Side wall of a welded lift column, 12 a year, indoors. Datum: the rail seat plane (y = 0, positive to the rear) and the top of the base plate (z = 0).

- The top plate lies at z = 3,915. Rear covers lie on the wall's rear edge at y = 300.
- The front wall butts against the inner face from y = 11.5 to 19.5.
- Guide blocks pass in front: their flanges stay 48 mm ahead of the datum plane, and their bodies pass 10 mm beside the wall's inner face.
- A head shaft crosses at y = 90, z = 3,783. Its flange bearing, 138 wide and 238 high, passes through the wall and hangs on an outer plate. Four M10 screws hold that plate, 86 to each side of the axis, 138 below and 88 above it.
- A 24 mm service bar passes at y = 150, z = 465 and 2,065.
- Loads: 4.6 kN down at the shaft; 3 kNm of bending in the wall's plane; 1.8 kN down on the bar in the lower hole, while it holds the counterweight for a belt change.

The wall is one flat plate of S355, laser-cut, 320 x 3,915 x 10 mm. Bending gives 3,000,000 / (10 x 320² / 6) = 18 MPa, so 10 mm is set by welding and threads rather than by strength. The bar holes are 26 mm wide and lie 10 mm from the wall's middle, where bending stress is low. The loaded bar presses on its hole with only 1,800 / (24 x 10) = 7.5 MPa.

The front edge stands 20 mm ahead of the rail seats. That leaves 31.5 mm beside the front wall for a fillet weld and stays 28 mm behind the blocks' flanges. The two front M10 holes end 2.5 mm from the front wall, so the weld is left out for 15 mm above and below the axis of each.

At the head I cut a slot 142 mm wide, open at the top, with 2 mm of room on each side of the bearing and 6 mm below it. The front wall stands 0.5 mm into the slot, so 1.5 mm is left ahead of the bearing. The slot's lower corners have a 40 mm radius, so they don't start cracks. The four M10 threads are cut after welding, when the column has its final shape. Outline, slot and bar holes have their edges broken by 0.3 mm.

The part in CadQuery (millimetres):

```python
"""Right wall, laid flat: X is the brief's y, Y is its z, and the inner face lies on Z = 0.

HEAD_Z, SHAFT_Z and the heights in LOCK_AT count from the floor, BASE_Z below the brief's datum.
"""

import cadquery as cq

EDGE = 0.3  # the break on the cut edges of what is too large for the tumbler, and on its wider holes
FLOOR_T = 10
BASE_T = 25
BASE_Z = FLOOR_T + BASE_T
MAST_FRONT = -20
MAST_REAR = 300
HEAD_Z = 3950
SIDE_T = 10
MAST_H, MAST_D, MAST_Y = HEAD_Z - BASE_Z, MAST_REAR - MAST_FRONT, (MAST_FRONT + MAST_REAR) / 2
LOCK_HOLE, LOCK_AT = 26, [(150, 500), (150, 2100)]
SHAFT_Y = 90
SHAFT_Z = 3818
PLATE_AT = [(y, z) for y in (-86, 86) for z in (-138, 88)]
UNIT_H = 238
UNIT_W = 138

SIDE_TAPS = [(SHAFT_Y + y, SHAFT_Z + z - BASE_Z) for y, z in PLATE_AT]

window = (
    cq.Workplane("XY")
    .box(UNIT_W + 4, 2 * UNIT_H, SIDE_T, centered=(True, False, False))
    .edges("|Z")
    .fillet(40)
    .translate((SHAFT_Y, SHAFT_Z - BASE_Z - UNIT_H / 2 - 6, 0))  # room for the flange bearing
)

result = (
    cq.Workplane("XY")
    .moveTo(MAST_Y, MAST_H / 2)
    .rect(MAST_D, MAST_H)
    .pushPoints([(y, z - BASE_Z) for y, z in LOCK_AT])
    .circle(LOCK_HOLE / 2)
    .extrude(SIDE_T)
    .cut(window)
    .faces("|Z")
    .edges()
    .chamfer(EDGE)
    # the taps keep their sharp edges
    .pushPoints(SIDE_TAPS)
    .circle(10 / 2)
    .cutBlind(SIDE_T)
)
```
